A hand pump blows starting air into a small engine when the electric pump fails. Design its piston, 30 a year. It runs in a stainless tube with a 37 mm bore, over a stroke of 211 mm, and is sealed by an O-ring of 31 x 3 mm. The pump rod is 12 mm thick and ends in an M8 thread; from the rod's shoulder to its tip is 18 mm. At the end of the push there is 44 mm from that shoulder to the tube's end cap. The operator pushes with up to 100 N. The tube is dry inside and may stand unused for months.

100 N on a 37 mm bore is 0.93 bar, so the load is small, and dry sliding after long rest matters more. I turn the piston from acetal bar: it slides on stainless without grease and will not score the bore.

At 36.4 mm it has 0.3 mm all round. The length of 28 mm keeps it from tipping in the tube and leaves 16 mm before the end cap. The O-ring's groove has a 32 mm floor and is 4 mm wide. In the 37 mm bore that leaves 2.5 mm for a 3 mm ring, a squeeze of 17%, which seals. A ring of 70 Shore then presses on the bore with about 150 N in all. Dry rubber on steel has a friction of 0.5 to 1, so it would drag with 75 to 150 N and could use up the operator's 100 N. Ring and bore therefore get a thin film of silicone grease at assembly, which brings the drag down to some 15 to 30 N; only the acetal can run dry. After months at rest the ring sticks, and the first move can take about three times as much, 45 to 90 N: that is just within the operator's 100 N.

The M8 thread is 19 mm deep, so the rod's shoulder seats before its tip bottoms. The hole stays blind, with about 3 mm of floor, so no air leaks along the thread. Both ends have 1 mm chamfers to enter the tube.

CAD program (CadQuery, mm):

```python
"""Primer piston."""

import cadquery as cq

PITCH = {3: 0.5, 4: 0.7, 5: 0.8, 6: 1, 8: 1.25, 10: 1.5, 12: 1.75}  # ISO metric coarse
HANDLE_D = 40
HANDLE_T = 1.5
ROD_M = 8
ROD_THREAD = 18
PISTON_L = 28


def profile(*corners):
    """The half section (radius, z) of a round piece."""
    return cq.Workplane("XZ").polyline(corners).close()


def tapped(d, depth, pitch=None):
    """A blind tapped hole from z = 0 down, drilled three pitches deeper."""
    pitch = pitch or PITCH[d]
    core, floor = (d - pitch) / 2, -depth - 3 * pitch
    return profile(
        (0, 0), (d / 2, 0), (d / 2, -depth), (core, -depth), (core, floor), (0, floor - 0.6 * core)
    ).revolve(360, (0, 0), (0, 1))


SEAL_GROOVE = (32, 10, 14)  # for an O-ring 31 x 3: its floor, and from where to where


def seal_groove(r):
    d, a, b = SEAL_GROOVE
    return [(r, -b), (d / 2, -b), (d / 2, -a), (r, -a)]


r = HANDLE_D / 2 - HANDLE_T - 0.3
piston = (
    profile((0, -PISTON_L), (r, -PISTON_L), *seal_groove(r), (r, 0), (0, 0))
    .revolve(360, (0, 0), (0, 1))
    .faces("<Z or >Z")
    .edges("%CIRCLE")
    .chamfer(1)
    .cut(tapped(ROD_M, ROD_THREAD + 1))
)

result = piston
```
